Please draw the right-hand skin of a robot's body. Datum: robot's middle, x forward, y to the left, z up from the ground.

The body is 530 x 376 mm with corners cut 32 mm at 45 degrees. Your piece starts at the nose at y = -110 mm, goes round the right side and meets the left-hand skin at the middle of the rear. It reaches from z = 38 mm up to an aluminium deck at z = 227 mm, and becomes one shell with both.

Two 76 mm wheels turn at x = ±135, z = 38 mm, and the front one rises up to 3 mm. Housings 106 mm wide, with their tops at z = 88 mm, close round them from inside. A 120 x 40 mm vent plate, slotted over 90.4 x 27 mm, covers an opening at x = -10, z = 173 mm. A stop button with a 16 mm thread sits in the rear at y = -70, z = 185 mm. Painted; 25 a year.

Making the whole side from one strip leaves no seams at the corners, where they would show. Four bends of 45 degrees take it from nose to rear, and the only upright weld between the skins is in the middle of the back. Sheet of 5052-H32, 2 mm thick, bends at a 2 mm inside radius without cracking and welds to the aluminium deck.

All openings are laser-cut in the flat. The wheel arches have a radius of 47 mm, which is 9 mm more than the wheel, so 6 mm remain when it rises. Their centres lie on the lower edge, so they come out as half circles, and at 94 mm wide they stay inside the housings.

The vent's opening is 100 x 30 mm. It clears all the slots and leaves the plate a rim of 5 mm or more to be bonded on. The button's hole is 16.3 mm, which leaves room for paint round its thread.

The part in build123d (millimetres):

```python
"""Right wall."""

import math
from build123d import *

THIN, THIN_R = 2, 2  # sheet and its inside bend radius
THICK = 3
BODY_L, BODY_W, BODY_LOW, BODY_TOP, CORNER = 530, 376, 38, 230, 32
WALL_TOP = BODY_TOP - THICK
NOSE_W = 220  # width left free at the nose, between the right and left skins
ARCH_R = 47
VENT_X = -10
VENT_Z = 173
VENT_L = 120
VENT_H = 40
VENT_LAP = 5  # the vent plate overlaps the opening by this above and below, and by twice this at each end
SWITCH_Y = 70
SWITCH_Z = 185
STOP_HOLE = 16.3
WHEEL_R = 38
WHEELBASE = 270


def bent(plane, middle, thickness, radius):
    """Section of a bent sheet, from the corners of its middle line."""
    with BuildSketch() as section:
        with BuildLine():
            FilletPolyline(*middle, radius=radius + thickness / 2)
        trace(line_width=thickness)
    return plane * section.sketch


side = -1
switch_hole = Circle(STOP_HOLE / 2)

x, y, cut = (BODY_L - THIN) / 2, (BODY_W - THIN) / 2, CORNER - THIN / 2 * (2 - math.sqrt(2))
middle = [(x, NOSE_W / 2), (x, y - cut), (x - cut, y), (cut - x, y), (-x, y - cut), (-x, 0)]
with BuildPart() as wall:
    extrude(bent(Plane.XY.offset(BODY_LOW), [(u, side * v) for u, v in middle], THIN, THIN_R), WALL_TOP - BODY_LOW, dir=(0, 0, 1))
    with BuildSketch(Plane.XZ.offset(-side * y)):
        with Locations((-WHEELBASE / 2, WHEEL_R), (WHEELBASE / 2, WHEEL_R)):
            Circle(ARCH_R)
        with Locations((VENT_X, VENT_Z)):
            RectangleRounded(VENT_L - 4 * VENT_LAP, VENT_H - 2 * VENT_LAP, 2)
    extrude(amount=THIN, both=True, mode=Mode.SUBTRACT)
    with BuildSketch(Plane.YZ.offset(-x)):
        with Locations((side * SWITCH_Y, SWITCH_Z)):
            add(switch_hole)
    extrude(amount=THIN, both=True, mode=Mode.SUBTRACT)

result = wall.part
```
